A spring contact for flat pins 4 x 2 mm, rated 10 A. It serves in outlets and in a surge socket, 54 to a unit, so 1,080,000 a year.

Datum: midway between the two leaves and in the middle of their width, at the underside of the base, which stands on a plastic floor 1.6 mm thick; heights towards the pin.

- The pin comes from above, 4 mm along x and 2 mm along y, centred at x -0.6 mm.
- Pocket: x -5.4 to 2.6 mm, y ±2.6 mm. Stops above the tips at 14.4 mm.
- A tail leaves through a slot 4.9 (x) x 1 mm centred at y 1.55 mm.
- Below the floor the tail is soldered, either under a copper strap 1.8 mm wide, 8.75 mm below datum, with 6.4 x 0.89 mm of room, or to a hooked wire of 1.8 mm.
- Earthed metal under 0.5 mm of film lies 13.1 mm below datum at the tightest place.

Three contacts together must hold a plug with 10 to 50 N. Dry air, 0 to 40 °C.

Grip, current and solder all have to come from one strip, so I use phosphor bronze 0.61 mm thick, stamped in a progressive die and tinned.

One fold makes a U with an inside radius of 1.25 mm, twice the thickness. The fold takes up room on one side, which is why the pin sits off the datum. Above the 6.5 mm base rise two leaves 4.6 mm wide. They close to about 1.4 mm, then flare to 2.7 mm at the tips to catch the pin. A 2 mm pin spreads each by about 0.3 mm.

I estimate 13 N a leaf. At a friction of 0.27, three contacts hold 6 x 13 x 0.27 = 21 N; this needs a test. A radius at the leaf's root eases the step from the wider base.

The tail is 11 mm long, with a 2.2 mm eye at the strap's height for solder or a wire. At the tightest place it ends about 2.1 mm from the metal, so the film there is essential.

The model, in OpenSCAD:

```openscad
// Contact.

$fn = 96;
eps = 0.01;

// IEC 60320 sheet F, for pins 4 x 2
leaf_t = 0.61;
leaf_r = 1.25;
leaf_w = 4.6;
leaf_throat = 1.35;
leaf_base = 6.5;
leaf_h = 14;
leaf_tail = 11;

// contacts
LEAF_ROOT = 1.4;
ROOT_R = 1;
FLARE_H = 1.7;
FLARE_GAP = 2.7;
EYE = 2.2;

x = leaf_w / 2;
y = leaf_r + leaf_t / 2;
fold = -leaf_w / 2 - ROOT_R;
inner = leaf_r;
outer = leaf_r + leaf_t;

// Centre line of a spring leaf: up from the base, in to the throat, out to the tip.
leaf_line = [
    [y, leaf_base - eps],
    [y, leaf_base + LEAF_ROOT],
    [(leaf_throat + leaf_t) / 2, leaf_h - FLARE_H],
    [(FLARE_GAP + leaf_t) / 2, leaf_h]
];

function normal(heading) = [-sin(heading), cos(heading)];

// Line at distance d to the left of a centre line that bends with radius r.
function strip_side(points, d, r) =
    let (
        last = len(points) - 1,
        headings = [for (i = [1 : last])
            atan2(points[i].y - points[i - 1].y, points[i].x - points[i - 1].x)]
    )
    [
        points[0] + d * normal(headings[0]),
        for (i = [1 : last - 1])
            let (
                turn = headings[i] - headings[i - 1],
                bend = sign(turn) * r,
                centre = points[i] + bend / cos(turn / 2) * normal(headings[i - 1] + turn / 2),
                steps = ceil($fn * abs(turn) / 360)
            )
            for (j = [0 : steps])
                centre + (d - bend) * normal(headings[i - 1] + turn * j / steps),
        points[last] + d * normal(headings[last - 1])
    ];

// Sheet of width w along a centre line in YZ, with inside radius r.
module bent_strip(points, t, r, w) {
    left = strip_side(points, t / 2, r + t / 2);
    right = strip_side(points, -t / 2, r + t / 2);
    rotate([90, 0, 90])
        linear_extrude(w, center = true)
            polygon(concat(left, [for (i = [len(right) - 1 : -1 : 0]) right[i]]));
}

// Flat sheet in XZ, in the plane of the tail.
module sheet() {
    translate([0, y, 0])
        rotate([90, 0, 0])
            linear_extrude(leaf_t, center = true)
                children();
}

module fold_outline(r, end) {
    translate([fold, 0])
        circle(r);
    translate([fold, -r])
        square([end - fold, 2 * r]);
}

module spring() {
    linear_extrude(leaf_base)
        difference() {
            fold_outline(outer, x);
            fold_outline(inner, x + eps);
        }
    for (side = [0, 1])
        mirror([0, side, 0]) {
            root();
            bent_strip(leaf_line, leaf_t, leaf_r, leaf_w);
        }
}

// a radius at each leaf's root
module root() {
    sheet()
        difference() {
            translate([fold, leaf_base - eps])
                square(ROOT_R + eps);
            translate([fold, leaf_base + ROOT_R])
                circle(ROOT_R);
        }
}

module tail() {
    sheet()
        difference() {
            translate([-x, -leaf_tail])
                square([leaf_w, leaf_tail + eps]);
            translate([0, x - leaf_tail])
                circle(EYE / 2);
        }
}

union() {
    spring();
    tail();
}
```
